Two upright posts stand behind the main plate of a robot tool and carry its valves and electrical box. Design the piece that spaces one post from the plate.

The plate's rear face and the post's front face are parallel and 63 mm apart. Two M6 screws run from behind the post, across the gap and into threads in the plate. They lie one above the other, 50 mm apart. Using the lower screw as datum, the post is 30 mm wide, centred on it, and starts 14 mm below. The plate's top edge is 66 mm above.

The robot's accelerations put up to 100 N on the post, fore and aft, 250 mm above the middle of the screws. The joint must not rock. The air is dry and indoor. We build 12 tools a year, so 24 pieces.

This is a spacer in compression, clamped by two long screws, so its end faces matter most. They must be flat, parallel and 63 mm apart. A block milled from 6061-T6 gives that directly.

The load makes 100 N × 250 mm = 25 N·m. Over screws 50 mm apart that is 500 N, well within what a tightened M6 holds. I make the block as wide as the post, 30 mm, and 78 mm high. It starts level with the post's foot and ends 2 mm below the plate's top edge, so the clamped faces extend 14 mm beyond both screws.

The screws pass through 6.6 mm holes along the full length; the threads are in the plate. A 25 mm cross-hole in the middle takes out about 40 g and leaves 9 mm of metal to each screw hole.

The part in CadQuery (millimetres):

```python
"""Rear rib, the spacer between plate and post. z = 0 is the post's foot, 14 below the lower screw; y = 0 is the plate's rear face."""

import cadquery as cq

CLEARANCE = {3: 3.4, 4: 4.5, 5: 5.5, 6: 6.6, 8: 9, 10: 11}
MAIN_Y = 100
MAIN_T = 20
MAIN_BACK = MAIN_Y + MAIN_T
POST_W = 30
POST_Y = 183
POST_Z = (447, 776)
RIB_H, RIB_SCREWS, RIB_HOLE = 78, (461, 511), 25

length = POST_Y - MAIN_BACK
heights = [z - POST_Z[0] for z in RIB_SCREWS]
rib = (
    cq.Workplane("XY")
    .box(POST_W, length, RIB_H, centered=(True, False, False))
    .copyWorkplane(cq.Workplane("YZ", origin=(POST_W / 2, 0, 0)))
    .pushPoints([(length / 2, sum(heights) / 2)])
    .hole(RIB_HOLE)
    .copyWorkplane(cq.Workplane("XZ"))
    .pushPoints([(0, z) for z in heights])
    .hole(CLEARANCE[6])
)

result = rib
```
